We need the end-stop pin for the turning axis of an industrial robot. A steel dog, 20 mm thick, swings on a flat face of the cast-iron base and is caught by one of two such pins, one for each direction.

Take the base's face as the datum. Each pin stands in a 28 mm bore, 55 mm deep, with an M6 thread in its floor. Above the face it carries a bought polyurethane sleeve, 18 mm bore, 30 mm outside and 20 mm long, which must stay on without glue. Low down, the robot's turning head sweeps past 22 mm from the pin's axis. Higher up, a corner of it passes over the pin, 27 mm above the face.

At full drive torque the dog presses with 29 kN, 10 mm above the face. The pin must hold that. After a full-speed crash it may be bent, and a fitter must then be able to change it on site. Indoor use, coolant splashes. 600 a year.

The neck decides the material. The sleeve's bore fixes it at 18 mm, and a 6.6 mm screw hole runs through it. That leaves a section modulus of 562 mm³, so 29,000 × 10 / 562 gives 516 MPa. Mild steel would bend. Quenched and tempered 42CrMo4 yields at about 750 MPa in this size, so I turn the pin from that bar and it needs no heat treatment afterwards.

The shank is 27.98 mm, a slip fit over the full 55 mm. A press fit would strain the casting and make a bent pin hard to draw. One long M6 screw down the middle holds it, with its head sunk in an 11 mm counterbore.

Above the neck a 4 mm head widens to 21 mm. The rubber sleeve is pushed over its chamfer and can't creep off. At 21 mm the head stays well inside the sleeve's 30 mm, so the dog meets rubber first. The pin ends 24 mm above the face, 3 mm below the turning head's corner, so it can't be made taller.

CAD program (CadQuery, mm):

```python
"""Dog pin."""

import cadquery as cq

SLIP = 0.02
CLEAR = {3: 3.4, 4: 4.5, 5: 5.5, 6: 6.6, 8: 9, 10: 11, 12: 13.5, 16: 17.5}

STOP_SHANK = 28
STOP_SUNK = 55
STOP_HEAD, STOP_BARB, STOP_COUNTERBORE = 4, 1.5, 11

# The stop's screw: thread, and the thickness that it clamps
STOP_BOLT, STOP_GRIP = 6, 68

# A stop pin's neck, and the length of the pad that is pushed over its head
NECK, LENGTH = 18, 20

STOP_SCREW_Z = STOP_GRIP - STOP_SUNK
top = LENGTH + STOP_HEAD

pin = (
    cq.Workplane("XY", origin=(0, 0, -STOP_SUNK))
    .circle((STOP_SHANK - SLIP) / 2)
    .extrude(STOP_SUNK)
    .faces("<Z")
    .edges()
    .chamfer(1)
    .faces(">Z")
    .workplane()
    .circle(NECK / 2)
    .extrude(LENGTH)
    .faces(">Z")
    .workplane()
    .circle(NECK / 2 + STOP_BARB)
    .extrude(STOP_HEAD)
    .faces(">Z")
    .edges()
    .chamfer(STOP_BARB)
    .faces(">Z")
    .workplane()
    .cboreHole(CLEAR[STOP_BOLT], STOP_COUNTERBORE, top - STOP_SCREW_Z)
)

result = pin
```
